This lid closes a flat dirt duct in an emptying dock and carries the upright pipe to the bag. Datum: port's middle, dock front, the pan's top edge; x right, y back, z up, in mm.

- Pan outline round four circles: (−36, 43) and (36, 43), radius 7; (30, 60), radius 12; (−105, 95), radius 24. The joint is glued.
- Screw pillars at (47, 52), (−60, 119), (−82, 51), for 2.9 screws.
- Pipe: 40 outside, 36 inside, 184.7 long, upright at (−105, 95). Its top must find a funnel with 4.5 of room all round.
- Port spigot, which reaches back to y 44 through a mouth in the pan's front wall (y 36 to 38; the mouth is 78.6 wide and open at the top): 78 × 33, corners 9, centre at z −17.2, with flat shoulders at z −5.85. The gap above them must be closed.
- Suction up to 20 kPa; mains parts nearby.
- 60,000 a year.

Two jobs shape this lid: it bears suction, and it aims a long pipe.

It is a 2 mm plate of ABS V0, injection moulded, with three ears for the screws. The duct's widest clear span is about 54 mm. Taken as simply supported, the plate sees 0.75 × 0.02 × 54² / 2² = 11 MPa, which it bears without ribs.

The pipe stands in a socket 25 mm deep, on a 2 mm ledge round the 36 mm hole, so the bore runs on without a step. Draft leaves radial play of 0.05 mm below and 0.3 mm above. The pipe can lean by 0.35 / 24.3, which moves its top 2.7 mm, still within the funnel's 4.5 mm.

At the front an apron 1.6 mm thick hangs down to the spigot's shoulders and follows its rounded top. It closes the gap there as the lid is lowered.

CAD program (CadQuery, mm):

```python
"""Duct lid. Here z counts from the floor, so the pan's top edge is at 51.2; x and y are the brief's."""

import math
import cadquery as cq

DRAFT = 0.6
CLEAR = {2.2: 2.5, 2.9: 3.3}
PORT = (0, 34)
COLLAR_BORE = (70, 25)
RISER, RISER_R, DUCT_Z, DUCT_EARS = (-105, 95), 20, (15.8, 51.2), [(47, 52), (-60, 119), (-82, 51)]


def polar(r, angle, at=(0, 0)):
    return at[0] + r * math.cos(math.radians(angle)), at[1] + r * math.sin(math.radians(angle))


def grown(size, by):
    return size[0] + 2 * by, size[1] + 2 * by


def belt_line(plane, *circles):
    """The outline that a band takes round circles (centre, radius), given anticlockwise."""
    runs = []
    for (a, ra), (b, rb) in zip(circles, circles[1:] + circles[:1]):
        out = math.degrees(math.atan2(b[1] - a[1], b[0] - a[0]) - math.acos((ra - rb) / math.dist(a, b)))
        runs.append((polar(ra, out, a), polar(rb, out, b), out))
    line = plane.moveTo(*runs[-1][1])
    for (centre, r), before, run in zip(circles, runs[-1:] + runs[:-1], runs):
        middle = polar(r, before[2] + (run[2] - before[2]) % 360 / 2, centre)
        line = line.threePointArc(middle, run[0]).lineTo(*run[1])
    return line.close()


PORT_BORE = grown(COLLAR_BORE, 2)
SHOULDER_Z = 45.5

top = DUCT_Z[1] + 2
base = cq.Workplane("XY", origin=(0, 0, DUCT_Z[1]))

flange = belt_line(base, ((-36, 43), 7), ((36, 43), 7), ((30, 60), 12), (RISER, 24)).extrude(top - DUCT_Z[1])
for ear, root in zip(DUCT_EARS, ((8, 180), (14, 250), (8, 65))):
    flange = flange.union(belt_line(base, (ear, 4), (polar(*root, ear), 5)).extrude(top - DUCT_Z[1]))
flange = (
    flange.faces(">Z").workplane(origin=(0, 0, top))
    .pushPoints(DUCT_EARS).hole(CLEAR[2.9])
    .pushPoints([RISER]).hole(2 * (RISER_R - 2))
)

# closes the mouth over the spigot
port_spigot = (
    cq.Workplane("XZ", origin=(PORT[0], 37.2, PORT[1]))
    .rect(*grown(PORT_BORE, 2 + 0.15))
    .extrude(-1.6)
    .edges("|Y").fillet(9 + 0.15)
)
mouth = (
    cq.Workplane("XY", origin=(0, 37.2, SHOULDER_Z))
    .box(2 * 39.2, 1.6, DUCT_Z[1] - SHOULDER_Z, centered=(True, False, False))
    .cut(port_spigot)
)

# so deep that the pipe's top stands within its funnel
riser = (
    cq.Workplane("XZ", origin=(*RISER, top))
    .polyline([
        (RISER_R + 0.05, 0),
        (RISER_R + 2.5, 0),
        (RISER_R + 2.5 - 25 * math.tan(math.radians(DRAFT)), 25),
        (RISER_R + 1, 25),
        (RISER_R + 0.3, 24.3),
    ])
    .close()
    .revolve(360, (0, 0), (0, 1))
)

lid = flange.union(mouth).union(riser)

result = lid
```
